- Carries three swinging blades under a robotic mower at 2,300 rpm, in either direction.
- Datum: the motor hub's flange face, z upward; the disc hangs below it.
- Hub: Ø14 pilot, 2.5 mm long; Ø38 flange with three M4 threads on a 14 mm radius.
- Blades: pivots on an 84 mm radius, 120° apart, undersides at z −13. From its pivot each reaches 25.5 mm outward and 9.5 mm back; folded fully inward, it should hide under the disc.
- Blade screws: M4, in heat-set brass inserts for a 5.6 mm hole, Ø6.3 over the knurl, 7 mm long under a Ø8 flange. The inserts' lower ends are at z −11.8.
- Each blade pulls outward with about 13 N, and strikes stones.
- The motor brakes electrically, so the disc's inertia must stay under 5e-4 kg m².
- Wet grass; 40,000 a year.

Low inertia and stone strikes decide this part. Moulded PA6-GF30 is light and tough, and no machining is needed for the ribs.

- The plate thins from 3 mm at the hub to 2 mm over its outer half. At an estimated 93 g it has about ½ × 0.093 × 0.095² = 4.2e-4 kg m².
- The radius is 95 mm. A blade folded fully inward shows its tail at 93.6 mm, so it is covered.
- The middle is raised like a shallow cone, 8 mm above the rim's underside. This stiffens the thin plate and lifts the hub screws' heads above the blades.
- Six radial ribs and an upturned rim, on the upper side, add stiffness away from the grass.
- Each pivot has a boss round its insert. The insert goes in from above, so a pull on the blade draws its flange onto the boss instead of out of it.

The centre hole is 14.15 mm, close on the pilot for balance.

The model, in build123d:

```python
"""Blade disc. z runs up from the ground, at the middle cutting height; the hub's flange face, the brief's datum, is at z = 53."""

import math
from build123d import *

PLATE = 3  # flanges
RIB = 2
DRAFT = 1
RIB_DRAFT = 0.6
RIB_CORNER = 0.6
CUT_Z = 40
DISC_R, BLADE_R, DISC_Z, DISC_SCREW_R = 95, 84, 42, 14
DISC_T, DISC_RIM = 2, 6  # thin outside its hub, so that it stops quickly
INSERT_D = 5.6
INSERT_LONG = 7
SHOULDER_HIGH = 1.2
HUB_Z = (50.5, 53, 58, 65)
HUB_D = (14, 38, 18)


def tan(degrees):
    return math.tan(math.radians(degrees))


def around(count, start=0):
    return [start + 360 * k / count for k in range(count)]


def oblong(long, wide, r, x=0, y=0):
    return [(x + a * long / 2, y + b * wide / 2, r) for a, b in ((-1, -1), (1, -1), (1, 1), (-1, 1))]


def rounded(points, radii, closed=True):
    """Straight lines through points, their corners rounded."""
    points, corners = [Vector(p) for p in points], []
    for k, (p, r) in enumerate(zip(points, radii)):
        if r <= 0 or not closed and k in (0, len(points) - 1):
            corners.append((p, None, p))
            continue
        a, b = (points[k - 1] - p).normalized(), (points[(k + 1) % len(points)] - p).normalized()
        half = math.acos(a.dot(b)) / 2
        corners.append((p + a * (r / math.tan(half)), p + (a + b).normalized() * (r / math.sin(half) - r), p + b * (r / math.tan(half))))
    edges = []
    for k, (start, middle, end) in enumerate(corners):
        if middle is not None:
            edges.append(Edge.make_three_point_arc(start, middle, end))
        if closed or k < len(corners) - 1:
            edges.append(Edge.make_line(end, corners[(k + 1) % len(corners)][0]))
    return Wire(edges)


def plan(corners, z=0, grow=0):
    """A level face from counter-clockwise corners (x, y, radius), offset outward by grow."""
    flat, points, radii = [Vector(c[0], c[1], z) for c in corners], [], []
    for k, p in enumerate(flat):
        a, b = (p - flat[k - 1]).normalized(), (flat[(k + 1) % len(flat)] - p).normalized()
        out = (a + b).cross(Vector(0, 0, 1)) / (1 + a.dot(b))
        r = corners[k][2] if len(corners[k]) > 2 else 0
        points.append(p + out * grow)
        radii.append(max(r + math.copysign(1, a.cross(b).Z) * grow, 0.3) if r else 0)
    return Face(rounded(points, radii))


def profile(*corners, y=0):
    """An upright face from corners (x or r, z, radius), to revolve or to extrude along y."""
    return Face(rounded([(c[0], y, c[1]) for c in corners], [c[2] if len(c) > 2 else 0 for c in corners]))


def across(corners, y0, y1):
    """A side profile drawn out from y0 to y1."""
    return Solid.extrude(profile(*corners, y=y0), (0, y1 - y0, 0))


def turned(*corners, at=(0, 0, 0)):
    return Solid.revolve(profile(*corners), 360, Axis.Z).moved(Location(Vector(at)))


def drafted(corners, z0, z1, draft=DRAFT, grow=0):
    """A prism that narrows from z0 toward z1."""
    faces = plan(corners, z0, grow), plan(corners, z1, grow - abs(z1 - z0) * tan(draft))
    return Solid.make_loft([f.outer_wire() for f in faces], ruled=True)


def peg(d, z0, z1, at=(0, 0), draft=RIB_DRAFT):
    """A boss, pin or hole of diameter d at z0 that narrows toward z1."""
    return turned((0, z0), (d / 2, z0), (d / 2 - abs(z1 - z0) * tan(draft), z1), (0, z1), at=at[:2])


def bore(d, z0, z1, at=(0, 0)):
    return peg(d, z0, z1, at, 0)


def rib(a, b, root, tip, t=RIB):
    """A drafted rib from a to b in plan, t thick at its tip."""
    a, b = Vector(a), Vector(b)
    way = Location((a + b) / 2, (0, 0, math.degrees(math.atan2(b.Y - a.Y, b.X - a.X))))
    return drafted(oblong((b - a).length, t, 0), tip, root, -RIB_DRAFT).moved(way)


def spun(shape, angles):
    return [shape.rotate(Axis.Z, a) for a in angles]


def common(shape, *others):
    for other in others:
        shape = Compound(shape.intersect(other).solids())
    return shape


def creases(form, least=25):
    """The edges at which two faces meet at an angle of at least so many degrees."""
    sides = {}
    for face in form.faces():
        for edge in face.edges():
            sides.setdefault(edge, []).append(face)
    return ShapeList(edge for edge, faces in sides.items() if faces[0].normal_at(edge @ 0.5).get_angle(faces[-1].normal_at(edge @ 0.5)) > least)


def blended(base, r, *features):
    """Adds features to a base, and rounds the seams between them."""
    form, old = base.fuse(*features).solid(), [edge for shape in (base, *features) for edge in shape.edges()]
    return form.fillet(r, [edge for edge in creases(form) if all(other.distance_to(edge @ 0.4) > 0.001 for other in old)])


BLADE_SEAT = CUT_Z + SHOULDER_HIGH

z, seat = DISC_Z, HUB_Z[1]
spoke = common(across([(26, seat - 1), (26, seat - 2.5), (50, z + 1), (DISC_R - 1.5, z + 1), (DISC_R - 1.5, z + DISC_RIM - 1.5), (60, z + 7)], -3, 3), rib((0, 0), (100, 0), z, seat, 1.5))
top = BLADE_SEAT + INSERT_LONG
with BuildPart() as disc:
    revolve(profile((0, seat - PLATE), (25, seat - PLATE, 4), (49, z, 8), (DISC_R, z, 2.5), (DISC_R + 0.1, z + DISC_RIM), (DISC_R - 1.7, z + DISC_RIM), (DISC_R - 1.9, z + DISC_T, 1), (49.5, z + DISC_T, 5), (25.5, seat, 6), (0, seat)), Axis.Z)
    add(blended(disc.part.solid(), RIB_CORNER, *spun(spoke, around(6, 30))), mode=Mode.REPLACE)
    add(spun(turned((0, BLADE_SEAT), (5.2, BLADE_SEAT), (5.5, z, 1), (6.9, z), (6.9, z + DISC_T), (5.8, z + DISC_T, 1), (5.6, top), (0, top), at=(BLADE_R, 0, 0)), around(3)))
    add(spun(bore(INSERT_D, BLADE_SEAT, top, (BLADE_R, 0)), around(3)), mode=Mode.SUBTRACT)
    add([bore(HUB_D[0] + 0.15, z, seat), *spun(bore(4.4, z, seat, (DISC_SCREW_R, 0)), around(3))], mode=Mode.SUBTRACT)

result = disc.part
```
